- One of two short axles on which a steel rocker swings 6.8° in a contactor.
- Supported in a brass ear 1.21 mm thick, with a 3.03 mm hole.
- The rocker's arm is 0.76 mm thick with a 2.5 mm bore. It runs inside the ear, 0 to 0.38 mm from the ear's inner face.
- Inwards from that face, a coil leaves 2.0 mm free. Outwards from the ear's outer face, an insulating film leaves 0.63 mm.
- Load: up to 30 N across the axle, including 75 g shock.
- Sealed inside for life, so no oiling.
- 40,000 a year, two per contactor.

Steel has to turn on this axle dry, for life, so the pin is phosphor bronze. It is a small headed shape needed 40,000 times a year, which suits cold heading from wire.

The seat is knurled to 3.2 mm and bites into the 3.03 mm hole. A 4.2 mm head stops it at the right depth; at 0.4 mm thick, it stays 0.23 mm clear of the film.

The journal is 2.43 mm in diameter, giving 0.07 mm of play in the bore. It projects 1.6 mm, with a 0.2 mm chamfer to enter the arm. At full side play the arm ends 1.14 mm from the ear, still on the full diameter, and the tip clears the coil by 0.4 mm.

Strength is ample: 30 N at 0.76 mm gives 23/1.41 = 16 MPa in bending, and bearing pressure is 30/(2.43 x 0.76) = 16 MPa.

The model, in CadQuery:

```python
"""Pivot pin. A stub axle, knurled into an ear of the frame up to its head."""

import cadquery as cq

KNURL_D = 3.2
FRAME_T = 1.21
PIN_D, PIN_L, PIN_HEAD_D, PIN_HEAD_H = 2.43, 1.6, 4.2, 0.4


def pivot_pin_profile():
    head, seat, journal, tip = PIN_HEAD_D / 2, KNURL_D / 2, PIN_D / 2, FRAME_T + PIN_L
    return [(0, -PIN_HEAD_H), (head - 0.25, -PIN_HEAD_H), (head, -0.15), (head, 0), (seat, 0), (seat, FRAME_T - 0.2),
            (seat - 0.15, FRAME_T), (journal, FRAME_T), (journal, tip - 0.2), (journal - 0.2, tip), (0, tip)]


profile = pivot_pin_profile()

result = cq.Workplane("XZ").polyline(profile).close().revolve(360, (0, 0, 0), (0, 1, 0))
```
